Two rods, one for throttle and one for brake, are pulled by this two-arm lever on a model car's servo. The steel shaft has a 25-tooth spline, 5.9 over 5.4 mm, that runs 3.3 mm up from the lever's underside to the shaft's end, with an M3 x 6 screw whose head is 5.6 mm across and 2.4 mm high; seen from above, the arms lie 53 degrees clockwise from one spline tooth. Each arm offers five 1.5 mm holes, at 12 to 25 mm from the axis in steps of 3.25 mm, and the rods need at least 4 mm of free height below the arms. Stall gives 1.35 N m, so 54 N at the outer hole or 112 N at the inner. There is 10 mm of height in all, with dust, water and petrol about; 50,000 a year.

Glass-filled nylon, PA6-GF30, is stiff enough here and moulds the spline and all ten holes in one shot. A 9.5 mm neck lifts the arms 4.8 mm, which gives the rods their room.

The spline is the tightest spot. The torque puts 480 N on its teeth, and after the lead-ins about 2.45 mm of length works, so the flanks see about 31 MPa. It is moulded 0.02 mm tight to take out play, and turned 53 degrees to the arms.

The arms are 2.4 mm thick and taper from 12.9 to 8 mm wide. With 54 N at the outer hole they bend to less than 20 MPa. Two gussets run from the hub down into each arm and end before the first hole.

The screw's head sits in a pocket and clamps a 1.1 mm floor onto the shaft's end.

The part in CadQuery (millimetres):

```python
"""Horn."""

import math
import cadquery as cq

press = 0.02
spline_teeth, spline_d, spline_root, spline_land, spline_length = 25, 5.9, 5.4, 0.16, 3.3  # 25T servo spline
horn_angle = -53
horn_neck_d, arm_z, arm_thickness = 9.5, 4.8, 2.4
arm_root_radius, arm_tip_radius, arm_length = 6.45, 4, 24.7
hub_d, hub_height, hub_bore, hub_mouth = 12.4, 1, 6.3, 8.2
horn_seat, horn_hole = 4.4, 3.2
gusset_spacing, gusset_width, gusset_flat, gusset_end = 8, 1.2, 5, 10.8
rod_hole, rod_holes, rod_first, rod_pitch = 1.5, 5, 12, 3.25


def polar(radius, angle):
    return radius * math.cos(math.radians(angle)), radius * math.sin(math.radians(angle))


def level(z):
    return cq.Workplane("XY", origin=(0, 0, z))


def serration(grow=0):
    """The spline's section with one tooth on +X, larger in diameter by grow."""
    step = 360 / spline_teeth
    corners = [(d, middle + side * spline_land / 2) for d, middle in ((spline_d, 0), (spline_root, 0.5)) for side in (-1, 1)]
    points = [polar((d + grow) / 2, (k + share) * step) for k in range(spline_teeth) for d, share in corners]
    return level(0).polyline(points).close()


arm_top = arm_z + arm_thickness
hub_top = arm_top + hub_height
lean = math.degrees(math.acos((arm_root_radius - arm_tip_radius) / arm_length))
(root_x, root_y), (tip_x, tip_y) = polar(arm_root_radius, lean), polar(arm_tip_radius, lean)
arm_end = arm_length + arm_tip_radius

horn = (
    level(arm_z)
    .moveTo(-root_x, root_y)
    .threePointArc((0, arm_root_radius), (root_x, root_y))
    .lineTo(arm_length + tip_x, tip_y)
    .threePointArc((arm_end, 0), (arm_length + tip_x, -tip_y))
    .lineTo(root_x, -root_y)
    .threePointArc((0, -arm_root_radius), (-root_x, -root_y))
    .lineTo(-arm_length - tip_x, -tip_y)
    .threePointArc((-arm_end, 0), (-arm_length - tip_x, tip_y))
    .close()
    .extrude(arm_thickness)
    .faces(">Z")
    .edges()
    .fillet(0.2)
)
horn = horn.union(level(arm_top).circle(hub_d / 2).extrude(hub_height)).faces(">Z").edges().fillet(0.3)
horn = horn.union(cq.Solid.makeCone(horn_neck_d / 2 - 0.08, horn_neck_d / 2, arm_z))

# Gussets that run from the hub down into the arms
gussets = (
    cq.Workplane("XZ", origin=(0, -gusset_spacing / 2, 0))
    .moveTo(0, arm_top)
    .lineTo(0, hub_top)
    .lineTo(gusset_flat, hub_top)
    .tangentArcPoint((gusset_end, arm_top), relative=False)
    .close()
    .extrude(gusset_width / 2, both=True)
    .mirror("YZ", union=True)
    .mirror("XZ", union=True)
)
horn = horn.union(gussets)

# Screw pocket, rod holes, and the spline, which is tight on the shaft
pocket = (
    cq.Workplane("XZ")
    .polyline([
        (0, hub_top),
        (hub_mouth / 2, hub_top),
        (hub_bore / 2, hub_top - (hub_mouth - hub_bore) / 2),
        (hub_bore / 2, horn_seat),
        (0, horn_seat),
    ])
    .close()
    .revolve(360, (0, 0, 0), (0, 1, 0))
)
rods = (
    level(arm_z)
    .pushPoints([(side * (rod_first + k * rod_pitch), 0) for side in (-1, 1) for k in range(rod_holes)])
    .circle(rod_hole / 2)
    .extrude(arm_thickness)
)
result = (
    horn.cut(pocket)
    .cut(level(0).circle(horn_hole / 2).extrude(horn_seat))
    .cut(serration(-press).extrude(spline_length).rotate((0, 0, 0), (0, 0, 1), -horn_angle))
    .cut(cq.Solid.makeCone(spline_d / 2 + 0.1, spline_root / 2 - 0.1, 0.5))
    .cut(rods)
)
```
